This is the upper deck of a small quadcopter, and the battery rides on it. Take the deck's centre as datum, x across, y rearwards.

It lands on four M2-threaded standoffs at (±10, -34.5) and (±8, 40). Two camera plates, 1.5 mm thick at x = ±9, come up through it: a 4.2 mm tab centred at y = -40.3 and a nose from y = -47.3 forward. An 8 mm lens between them tilts up to 40 degrees and needs room at the front edge. At the tail a 7.6 mm antenna mast leans up past the deck, so keep |x| < 4.2 free behind y = 40.3.

An 8 mm wide strap, 20 mm inside its loop, passes round the middle and must not creep fore or aft. The pack presses with 3 N at full thrust. Its rubber pad is about 19 x 41 mm. Light weight matters. 300 a year.

The load is small. Taken as 3 N at the middle of the 74.5 mm between standoffs, it bends the 17.4 mm waist with 56 N mm, about 9 MPa at 1.5 mm thickness. Woven carbon sheet of 1.5 mm is ample, and it is routed flat in one set-up.

The strap sits in the waist. An ear on each side, fore and aft, stands out to 12.6 mm from the centreline, past the strap's inner face at 10 mm, so the strap can shift about 3 mm and no further. Each ear has a 2 mm hole, and there are two more near the nose.

A notch of 8 mm radius frees the lens. The tail has a notch down to y = 40, which clears the mast. The camera plates' slots are 1.6 mm wide with round ends. Six chevron slots take out about 0.3 g.

The part in CadQuery (millimetres):

```python
"""Top plate."""

import math
import cadquery as cq

SIDES = (-1, 1)
M2_CLEAR = 2.2
TOP_T = 1.5
FRONT_POST, REAR_POST = (10, -34.5), (8, 40)
POSTS = [(side * x, y) for x, y in (FRONT_POST, REAR_POST) for side in SIDES]
NOSE_Y, NOSE_HALF, TAIL_Y, TAIL_HALF = -49, 12, 42.8, 10.8
LENS_NOTCH_R, LENS_NOTCH_Y = 8, -52.7
TOP_EDGE = [(NOSE_HALF, NOSE_Y, 1.5), (12.3, -39, 10), (13.2, -33.5, 3), (10, -29.5, 4), (9.6, -15, 3), (12.6, -11.5, 2), (12.6, -8.5, 2), (8.7, -6.5, 1.5),
            (8.7, 6.5, 1.5), (12.6, 8.5, 2), (12.6, 11.5, 2), (9.6, 15, 3), (TAIL_HALF, TAIL_Y, 2.6), (5.4, TAIL_Y, 2), (4.4, 40, 1.5)]
EAR_PITCH, SMALL_HOLE_D, MOUNT_HOLE = 20, 2, (6, -43.7)
CHEVRONS, CHEVRON_HALF, CHEVRON_ANGLE = [(20, 1.6), (25.2, 2), (30.6, 2.6)], 4.3, 26  # apex and width, fore and aft
CHEEK_X = 9
CHEEK_T = 1.5
TAB_Y = -40.3
TAB_L = 4.2
NOSE_SLOT_Y = -47.3
SLOT_PLAY = 0.1


def outline(corners, thickness):
    """A plate through (x, y, corner radius)."""
    body = cq.Workplane("XY").polyline([(x, y) for x, y, _ in corners]).close().extrude(thickness)
    for x, y, radius in corners:
        if radius:
            corner = cq.selectors.NearestToPointSelector((x, y, thickness / 2))
            body = body.edges("|Z").edges(corner).fillet(radius)
    return body


def both_sides(half):
    return half + [(-x, y, radius) for x, y, radius in reversed(half)]


def nose_cuts(thickness):
    """The lens notch and the slots that take the camera plates, alike in both decks."""
    width = CHEEK_T + SLOT_PLAY
    length = TAB_L + SLOT_PLAY - math.sqrt(width**2 - CHEEK_T**2)  # the round ends locate the tab's corners
    notch = cq.Workplane("XY").center(0, LENS_NOTCH_Y).circle(LENS_NOTCH_R).extrude(thickness)
    slots = (
        cq.Workplane("XY")
        .pushPoints([(side * CHEEK_X, y) for side in SIDES for y in (TAB_Y, NOSE_SLOT_Y - TAB_L / 2)])
        .slot2D(length + width, width, 90)
        .extrude(thickness)
    )
    return notch.union(slots)


rise = CHEVRON_HALF * math.tan(math.radians(CHEVRON_ANGLE))
plate = outline(both_sides(TOP_EDGE), TOP_T).cut(nose_cuts(TOP_T))
for apex, width in CHEVRONS:
    for end in SIDES:
        for side in SIDES:
            plate = plate.cut(
                cq.Workplane("XY")
                .center(side * CHEVRON_HALF / 2, end * (apex + rise / 2))
                .slot2D(math.hypot(CHEVRON_HALF, rise) + width, width, side * end * CHEVRON_ANGLE)
                .extrude(TOP_T)
            )

plate = (
    plate.faces(">Z").workplane(origin=(0, 0, TOP_T))
    .pushPoints(POSTS).hole(M2_CLEAR)
    .faces(">Z").workplane(origin=(0, 0, TOP_T))
    .rarray(EAR_PITCH, EAR_PITCH, 2, 2).hole(SMALL_HOLE_D)
    .faces(">Z").workplane(origin=(0, 0, TOP_T))
    .pushPoints([(side * MOUNT_HOLE[0], MOUNT_HOLE[1]) for side in SIDES]).hole(SMALL_HOLE_D)
)

result = plate
```
